- Two flat rings, one above the other, carry the payload in front of a small helicopter. This part keeps them apart at seven of their bolts.
- Rings: aluminium, 10 mm wide, inner faces 7 mm apart, with 3.4 mm holes on the middle of their width.
- An M3 bolt passes through both rings, and is tightened to 1 N·m, or about 1.7 kN. Four of the seven also pass through a 7 mm aluminium bracket on the upper ring and the 3 mm base plate under the lower one. That plate is phenolic laminate, and their nuts bear on it.
- The two rings must act as one stiff beam under 3 kg of payload.
- It must not stand out beyond the rings' edges.
- Outdoors, in vibration.
- Seven per aircraft, 210 a year.

For the rings to work together, these bolts must clamp them on solid metal. A short tube does that: 7 mm long, with a 3.4 mm bore that matches the holes in the rings. At the four bolts through the base plate, the laminate under the nut can settle and cost the bolt some of its pull. Their thread lock can hide that from a torque wrench, so after the first flights these four are undone, and tightened to 1 N·m again with fresh thread lock.

The rings would allow 10 mm outside. 7 mm is enough: inside its 0.3 mm chamfers each end face still has about 20 mm², so the bolt presses it with 87 MPa, well under the yield of 6061-T6. It also leaves 1.5 mm to each edge of the ring.

It is turned and parted off from bar, and needs no thread. Both ends are alike, so it can't be fitted the wrong way round.

The part in build123d (millimetres):

```python
"""Ring spacer."""

import math
from build123d import *

RING_GAP = 7
CLEARANCE = {2.5: 2.9, 3: 3.4, 4: 4.5, 5: 5.5, 6: 6.6, 8: 9}


def outline(corners, radius=0):
    """A face through corners (x, y) or (x, y, radius)."""
    points, bends = [Vector(c[0], c[1]) for c in corners], []
    for k, b in enumerate(points):
        r = corners[k][2] if len(corners[k]) > 2 else radius
        u, v = (points[k - 1] - b).normalized(), (points[(k + 1) % len(points)] - b).normalized()
        half = math.radians(u.get_angle(v)) / 2
        bends.append((b + u * (r / math.tan(half)), b + (u + v).normalized() * (r / math.sin(half) - r), b + v * (r / math.tan(half))) if r else (b,))
    edges = []
    for bend, following in zip(bends, bends[1:] + bends[:1]):
        if len(bend) > 1:
            edges.append(Edge.make_three_point_arc(*bend))
        if (bend[-1] - following[0]).length > 1e-6:
            edges.append(Edge.make_line(bend[-1], following[0]))
    return Face(Wire(edges))


def turn(profile, edge=0.3, place=Location(), mode=Mode.ADD):
    """Revolves a profile of (diameter, z) or (diameter, z, radius) about z; square outer edges get a chamfer."""
    points = [Vector(p[0] / 2, p[1]) for p in profile]
    hand = math.copysign(1, sum(a.cross(b).Z for a, b in zip(points, points[1:] + points[:1])))
    corners = []
    for k, b in enumerate(points):
        u, v = points[k - 1] - b, points[(k + 1) % len(points)] - b
        if edge and b.X and len(profile[k]) == 2 and abs(u.dot(v)) < 1e-6 and v.cross(u).Z * hand > 0 and min(u.length, v.length) > 2.9 * edge:
            corners += [tuple(b + w.normalized() * edge)[:2] for w in (u, v)]
        else:
            corners.append((b.X, b.Y, *profile[k][2:]))
    add(place * Solid.revolve(Plane.XZ * outline(corners), 360, Axis.Z), mode=mode)


def tube(outer, inner, z0, z1, edge=0):
    turn([(inner, z0), (outer, z0), (outer, z1), (inner, z1)], edge)


with BuildPart() as part:
    tube(7, CLEARANCE[3], 0, RING_GAP, 0.3)

result = part.part
```
